Please design the core of an active magnetic bearing. It centres the lower end of a vacuum pump's rotor, which turns at 50,000 rpm. Eight coils, 45° apart, work in neighbouring pairs, one pair for each of four directions. Each pair must pull 19 N steadily and 75 N for a moment.

The rotor's laminated journal is 32 mm across. When power fails the rotor lands in ball bearings after 0.15 mm, and every other radial gap must be more than twice that.

The core goes up into a 96 mm bore, against a shoulder that narrows to 90 mm. A plate's rim, 88 to 96 mm across, follows 12.5 mm below the shoulder. The coils are needle-wound in place and lie between 21 and 38.5 mm from the axis, with corners reaching 39.5 mm.

It sees about 0.1 mbar and 80 °C bakes. Volume: 400 a year.

The currents change quickly, and solid iron would answer with eddy currents. I therefore bond the core from laser-cut 0.35 mm electrical sheet, then grind bore and outside.

A 32.7 mm bore leaves 0.35 mm round the journal. That is more than twice 0.15 mm, and a larger gap would cost pull.

Eight straight poles, 10 mm wide and 12 mm high, have faces of 120 mm². For 75 N from a pair, the field is √(75 × μ0 / (120 mm² × cos 22.5°)) = 0.92 T, which this steel carries without saturating. The ring behind the poles is 8 mm thick and sees 0.92 × 10/8 = 1.15 T.

Without widened tips the poles leave 2.7 mm between neighbours for the winding needle. The ring's inside is 80 mm across, just clear of the coils' corners.

Outside, 95.94 mm leaves a thin film for bonding into the bore. The 12 mm height keeps 0.5 mm from the plate's rim.

The model, in CadQuery:

```python
"""Radial core."""

import cadquery as cq

PLAY = 0.06
AIR_GAP = 0.35
ARMATURE_D = 32
CORE_D = 96
CORE_YOKE_D = 80
CORE_H = 12
POLE_W = 10
POLES = 8
stock = 0

bore = cq.Workplane("XY").circle((ARMATURE_D - stock) / 2 + AIR_GAP).extrude(CORE_H)

poles = (
    cq.Workplane("XY")
    .polarArray(0, 0, 360, POLES)
    .box(CORE_YOKE_D / 2 + 1, POLE_W, CORE_H, centered=(False, True, False))
)

core = (
    cq.Workplane("XY")
    .circle((CORE_D - PLAY + stock) / 2)
    .circle(CORE_YOKE_D / 2)
    .extrude(CORE_H)
    .union(poles)
    .cut(bore)
)

result = core
```
